We need the iron core that carries the winding of a 0.75 kW, four-pole, 50 Hz induction motor.

The rotor inside it is 74.4 mm in diameter and 90 mm long, and runs in ball bearings. The winding has 24 coil sides, each of 93 turns of 0.71 mm enamelled copper wire, fed in from the bore; insulation and wedges must fit too. Outside is an aluminium frame bored to 120.0 mm, with a 117 mm step that the core is pushed against. The frame runs hot in continuous duty, and the core must neither turn nor slide then. The torque on it is 5.1 N m, in both directions. A 4 mm pin can be driven through the frame from above, at the core's mid-length. Yearly need: 2,500.

Alternating flux calls for thin sheet, so the core is a stack of 0.5 mm M400-50A stampings, interlocked, 90 mm long to match the rotor. The bore is 75 mm, which leaves a 0.3 mm air gap.

Each of the 24 slots has about 82 mm² for 37 mm² of copper, a fill of 45 %, and opens to the bore by 2.5 mm so that the wires can be fed in. The slots widen outwards, so the teeth keep a nearly even 4.8 mm. Behind them 9 mm of yoke carries half a pole's flux: six teeth x 4.8 x 0.64 / 2 = 9.2 mm, so teeth and yoke work about equally hard.

The outside is ground to 120.1 mm for a shrink fit. Aluminium outgrows steel, and that 0.1 mm is gone at about 75 K of warming. A 4 mm hole, 3.5 mm deep, therefore takes the pin, which then holds the core against 85 N.

The part in CadQuery (millimetres):

```python
"""Stator core."""

import cadquery as cq

STATOR_D = 120
STATOR_BORE = 75
CORE_L = 90
STATOR_SLOTS = 24
STATOR_PIN_D = 4
STATOR_PIN_HOLE = 3.5

STATOR_SLOT = [(38.6, -2.6), (51, -4.3), (51, 4.3), (38.6, 2.6)]
STATOR_SLOT_R = 2.5
SHRINK_FIT = 0.1


def stator_stack():
    slot = (
        cq.Workplane("XY")
        .polyline(STATOR_SLOT)
        .close()
        .extrude(CORE_L)
        .edges("|Z")
        .edges(">X")
        .fillet(STATOR_SLOT_R)
    )
    opening = (
        cq.Workplane("XY")
        .center(STATOR_BORE / 2, 0)
        .rect(4, 2.5)
        .extrude(CORE_L)
    )
    slot = slot.union(opening)

    core = (
        cq.Workplane("XY")
        .circle((STATOR_D + SHRINK_FIT) / 2)
        .circle(STATOR_BORE / 2)
        .extrude(CORE_L)
    )
    for i in range(STATOR_SLOTS):
        core = core.cut(slot.rotate((0, 0, 0), (0, 0, 1), i * 360 / STATOR_SLOTS))
    return core


stack = stator_stack()
pin_hole = (
    cq.Workplane("XZ", origin=(0, STATOR_D / 2, CORE_L / 2))
    .workplane(offset=-1)
    .circle(STATOR_PIN_D / 2)
    .extrude(STATOR_PIN_HOLE + 1)
)

result = stack.cut(pin_hole)
```
